Each end of a stepper rotor's core stack needs a stop that keeps the stack from creeping along the shaft. The same piece should serve both ends, which makes 6,000 a year.

Take the stack's end face as datum. The stack has a bore of 32.1 mm and four 9 mm vents centred 22.5 mm from the axis. It weighs about 4 kg, and the motor may stand on either end. Ring magnets inside it are magnetised along the shaft, so stray iron at the ends is unwelcome.

The stainless shaft is 30.05 mm across outside the stack. A relief groove takes the first 1.8 mm beside the face, and the larger core seat starts 0.2 mm inside the stack. You have 15 mm along the shaft and 84 mm across. The rotor can reach 120 °C and turns at 1,000 rpm.

An aluminium 6061-T6 collar carries no magnetic flux and can be pressed on without a thread or key. It is turned from thick tube.

The bore is 30 mm, a press of 0.05 on the shaft. With a body 40 mm across, that gives about 28 MPa of pressure. Over the 10.7 mm that really grips, a friction of 0.1 holds about 2.8 kN, against 40 N of stack weight. Aluminium grows more than the shaft: 100 K hotter, about 0.03 mm of the press is left, which is still ample.

The flange is 58 mm across and 3 mm thick. Its rim passes the vents' outer edge at radius 27, so it also bears on solid sheet outside them. Because the shaft's shoulder lies 0.2 mm inside the stack, the flange meets the sheets first. The bush is 13 mm long, and chamfers of 0.5 mm at both ends of the bore lead it on.

The model, in FreeCAD:

```python
"""Rotor bush."""

import FreeCAD as App
import Part
from FreeCAD import Vector

LEAD_IN = 0.5
BUSH_BORE = 30
BUSH_D = 40
BUSH_L = 13
BUSH_FLANGE_D = 58
BUSH_FLANGE_T = 3


def circle_at(shape, d, z):
    """The circular edges of diameter d at height z."""
    return [e for e in shape.Edges
            if isinstance(e.Curve, Part.Circle)
            and abs(e.Curve.Radius - d / 2) < 1e-4
            and abs(e.Curve.Center.z - z) < 1e-4]


flange = Part.makeCylinder(BUSH_FLANGE_D / 2, BUSH_FLANGE_T)
body = Part.makeCylinder(BUSH_D / 2, BUSH_L)
bore = Part.makeCylinder(BUSH_BORE / 2, BUSH_L + 2, Vector(0, 0, -1))
bush = flange.fuse(body).cut(bore).removeSplitter()

# lead-ins on the small end, the flange and both ends of the bore
edges = (circle_at(bush, BUSH_D, BUSH_L)
         + circle_at(bush, BUSH_FLANGE_D, BUSH_FLANGE_T)
         + circle_at(bush, BUSH_BORE, 0)
         + circle_at(bush, BUSH_BORE, BUSH_L))

result = bush.makeChamfer(LEAD_IN, edges)
Part.show(result)
```
